- Yoke of a drone's camera gimbal: it turns ±35° about the y axis and carries the camera, which pitches about the x axis from 90° down to 20° up. Datum: where the axes cross; y to tail, z up.
- Camera: x ±9, its back sweeping a radius of 12.1.
- Pitch motor, 13 across, seats at x -15, facing inward. Roll motor seats at y 16, from behind. Each has a 4.0 x 1.2 spigot and two M1.6 screws at z ±4.25.
- Right side: bearing 5 x 2.5, x 15.1 to 17.6.
- A harness in a 3.2 bush passes the left side at y 9, z 0.
- A lug on the camera, 7.5 to 9.3 from the pitch axis, sweeps out to x 16.2 and must meet the yoke 20° past straight down.
- A plate lies above at z 17.
- Loads: 4 mN m, and under 1 N in a hard landing. 20,000 a year.

Here stiffness and true motor seats count, since the loads are tiny. Die-cast A380 gives thin, stiff arms at this volume, and only the pitch motor's seat and the holes need machining.

The yoke is a U. The back is 1.8 mm thick with its inner face at y 14.2, which clears the camera's sweep by 2.1 mm. The left arm is also 1.8 mm. Its inner face is milled, because casting draft would tilt the pitch motor. The right arm is 2.6 mm thick, to hold the full width of the bearing, which is glued into a 5.02 mm bore. The motors' spigots sit in reamed 4.02 mm holes.

Seen from the side, each arm ends in a round of about 6.7 mm radius. The camera's lug passes outside it and then meets the arm's lower edge where it widens, about 18° past straight down, so the harness can't wind up. That is 2° sooner than asked, and still well beyond the camera's travel. The right arm must lose 0.1 mm all along its lower edge, which puts the stop at 20° and keeps the edge's draft. Rolled by 35°, the yoke's corners rise to about z 16.1, under the plate. Corners of 3 mm inside and 5 mm outside stiffen the bends.

The model, in CadQuery:

```python
"""Roll link."""

import math
import cadquery as cq

DRAFT = 1.0
BEARING = (2.0, 5.0, 2.5)
SMALL_H = 6.0
SMALL_HOLES = 4.25
SMALL_CLEAR_D, SMALL_PILOT = 1.8, (4.0, 1.2)  # holes for a motor's screws, and the spigot on each of the motor's faces
REAMED_SEAT_D = SMALL_PILOT[0] + 0.02
CAMERA_HALF = 9.0
LINK_T = 1.8
LINK_R = 7.0
YOKE_HALF, YOKE_Y, YOKE_BEARING_T = CAMERA_HALF + SMALL_H, 14.2, 2.6
YOKE_CORNERS, PITCH_SEAT_D = (3.0, 5.0), BEARING[1] + 0.02  # inside and outside
YOKE_LEAD_Y = 9.0
LEAD_WAY_D = 3.2


def slope(degrees):
    return math.tan(math.radians(degrees))


UPRIGHT_SCREWS = [(0, SMALL_HOLES), (0, -SMALL_HOLES)]


def tongue(length, root_half):
    """A link's arm: round about the origin, widening along x to its root."""
    radius = LINK_R * 0.96
    return (
        cq.Workplane("YZ")
        .polyline([(-LINK_R, radius), (-LINK_R, -radius), (length, -root_half), (length, root_half)])
        .close()
        .extrude(25, both=True)
        .edges("|X and <Y")
        .fillet(radius)
    )


def roll_link_plan():
    """The yoke from above. The left arm's inner face is machined."""
    back, front, lean = YOKE_Y + LINK_T, -LINK_R - 1, slope(DRAFT)
    left, right = -YOKE_HALF - LINK_T, YOKE_HALF + YOKE_BEARING_T
    return [(left - front * lean, front), (-YOKE_HALF, front), (-YOKE_HALF, YOKE_Y),
            (YOKE_HALF - YOKE_Y * lean, YOKE_Y), (YOKE_HALF - front * lean, front), (right + front * lean, front),
            (right + back * lean, back), (left - back * lean, back)]


inner, outer = YOKE_CORNERS
link = (
    cq.Workplane("XY")
    .polyline(roll_link_plan())
    .close()
    .extrude(10, both=True)
    .edges("|Z").edges(">>Y[-2]").fillet(inner)
    .edges("|Z").edges(">Y").fillet(outer)
    .intersect(tongue(YOKE_Y + LINK_T + 0.1, LINK_R + 0.3))
)

for on in (cq.Workplane("YZ", origin=(-YOKE_HALF, 0, 0)), cq.Workplane("XZ", origin=(0, YOKE_Y, 0))):
    link = link.copyWorkplane(on).pushPoints(UPRIGHT_SCREWS).circle(SMALL_CLEAR_D / 2).cutBlind(-5)
    link = link.copyWorkplane(on).circle(REAMED_SEAT_D / 2).cutBlind(-5)

link = (
    link.copyWorkplane(cq.Workplane("YZ", origin=(-YOKE_HALF, YOKE_LEAD_Y, 0)))
    .circle(LEAD_WAY_D / 2)
    .cutBlind(-5)
    .copyWorkplane(cq.Workplane("YZ", origin=(YOKE_HALF - 1, 0, 0)))
    .circle(PITCH_SEAT_D / 2)
    .cutBlind(6)
)

result = link
```
